Six optical filters have to be brought under a camera lens one at a time, inside a dark, shallow bay. Please design the wheel that carries them.

The wheel turns about a vertical axis 84 mm from the lens axis. Each filter screws from below into a threaded ring, 54.42 mm outside and 6 mm high; the six rings belong to the wheel for good. Light may reach the lens only through the filter in use.

A shaft hub, 28 mm across, sits on top, with a 7.96 mm spigot reaching 5 mm down into the wheel. It has three M3 threads, 120 degrees apart on a 10 mm radius, each in line with a filter. A detent acts on the shaft, and up to 300 N mm passes through the hub.

The nearest walls are 114.5 mm from the axis. The lens ends 4 mm above the rings' top edge.

The bay is dry, at 15 to 40 °C, and we make 300 cabinets a year.

The wheel is a plain disc, milled from 6061 aluminium so that all six seats and the centre bore are cut to the same zero. Black anodising cuts reflections into the lens, and the solid metal between the seats shades it; leaks are to be tested.

Six seats on an 84 mm radius stand 84 mm apart, which leaves 29.5 mm of metal between them. The room sets the outside. At 225 mm the rim clears the walls by 2 mm and is still 1.25 mm thick outside each seat.

The seats are 54.5 mm, 0.08 mm over the rings, a gap that retaining compound fills. The disc is 6 mm thick, so the rings end level with both faces. It weighs about 0.42 kg; steel would weigh nearly three times that.

An 8 mm bore centres it on the spigot. The three screw holes are countersunk from below: conical heads pull the wheel to its angle on the hub, where plain clearance holes would let it shift.

The part in FreeCAD (millimetres):

```python
"""Filter wheel. Countersunk screws draw it to its angle on the shaft's hub."""

import FreeCAD as App
import Part
from FreeCAD import Vector

CLEAR_M3 = 3.4
WHEEL_ARM, POSITIONS = 84, 6
WHEEL_D = 225
WHEEL_T = 6
SEAT_D = 54.5
HUB_COUNTERSINK = 6.8
STUB_D = 8
HUB_SCREW_R = 10
UP = Vector(0, 0, 1)


def polar(shape, count):
    """Copies of a shape, evenly spaced about the z axis."""
    return [shape.rotated(Vector(0, 0, 0), UP, i * 360 / count) for i in range(count)]


wheel = Part.makeCylinder(WHEEL_D / 2, WHEEL_T)
stub = Part.makeCylinder(STUB_D / 2, WHEEL_T + 2, Vector(0, 0, -1))
seat = Part.makeCylinder(SEAT_D / 2, WHEEL_T + 2, Vector(WHEEL_ARM, 0, -1))
screw = Part.makeCylinder(CLEAR_M3 / 2, WHEEL_T + 2, Vector(HUB_SCREW_R, 0, -1))
# 90 degree countersink, open at the bottom face
countersink = Part.makeCone(HUB_COUNTERSINK / 2, 0, HUB_COUNTERSINK / 2, Vector(HUB_SCREW_R, 0, 0))

wheel = wheel.cut([stub] + polar(seat, POSITIONS) + polar(screw, 3))
wheel = wheel.cut(polar(countersink, 3))

result = wheel
Part.show(result)
```
